Design the floor that closes the underside of a 3.1 kg bench microscope and passes its weight to four feet. With the light axis at bench level as datum, the base ends at z = 21 in a 3 mm wide rim around two joined rectangles, x = -36 to 138 by y = ±68 with 8 mm corners and x = -49 to 141 by y = ±30.5 with 7 mm corners; rubber feet 15 mm across and 8 mm high stand at x = -22 and 122, y = ±58, and their M3 screws reach up into 7.5 mm bosses that end level with the rim. A hand leaning on the stage with 30 N can bring the whole 60 N onto the two front feet, the screw heads of a circuit board hang down to z = 12 inside, and 20,000 a year are wanted for benches wiped with ethanol.

Weight should go straight from base to feet, not through a thin floor in bending. Four pillars therefore rise from the floor to the level of the rim and meet the base's bosses, and each foot screw clamps foot, pillar and boss in one line. A front foot takes 60 / 2 = 30 N; the pillar's smallest section, 7 mm outside a 3.4 mm hole, has 29 mm², so the stress is about 1 MPa.

That suits ABS, injection moulded in one piece with the pillars. The outline is the base's own, so the two butt flush at z = 21. Walls and floor are an even 2.5 mm, and the sides draw in by 2 degrees toward the floor for release. The floor's upper face lies at z = 10.5, which leaves 1.5 mm under the board's screw heads. The screw holes widen downward from 3.4 to about 3.85 mm, so their cores pull out and the M3 screws pass freely. The lower outside edge is rounded to 2 mm.

The part in CadQuery (millimetres):

```python
"""Bottom tray."""

from math import radians, tan
import cadquery as cq

FOOT_H = 8
SEAM = 21
WING_X, WING_Y, NOSE_X, NOSE_Y = (-36, 138), 68, (-49, 141), 30.5
FEET = [(x, y) for x in (-22, 122) for y in (-58, 58)]


def form(xs, y, r, wall, fillet):
    """A rounded block inset by wall, drafted from the seam down to its filleted floor."""
    front, rear = xs
    profile = cq.Sketch().rect(rear - front - 2 * wall, 2 * (y - wall)).vertices().fillet(r - wall)
    return (
        cq.Workplane("XY", origin=((front + rear) / 2, 0, SEAM))
        .workplane(invert=True)
        .placeSketch(profile)
        .extrude(SEAM - FOOT_H - wall, taper=2)
        .faces("<Z")
        .edges()
        .fillet(fillet)
    )


def posts(d, end, draft=1):
    """Round bosses or cores of diameter d at the seam; with draft they widen toward the end."""
    height = SEAM - end
    cone = cq.Solid.makeCone(d / 2 + height * tan(radians(draft)), d / 2, height)
    return (
        cq.Workplane("XY", origin=(0, 0, end))
        .pushPoints(FEET)
        .eachpoint(lambda loc: cone.moved(loc), True)
    )


tray = (
    form(WING_X, WING_Y, 8, 0, 2)
    .union(form(NOSE_X, NOSE_Y, 7, 0, 2))
    .cut(form(WING_X, WING_Y, 8, 2.5, 1))
    .cut(form(NOSE_X, NOSE_Y, 7, 2.5, 1))
    .union(posts(7, FOOT_H + 1))
    .cut(posts(3.4, FOOT_H))
)

result = tray
```
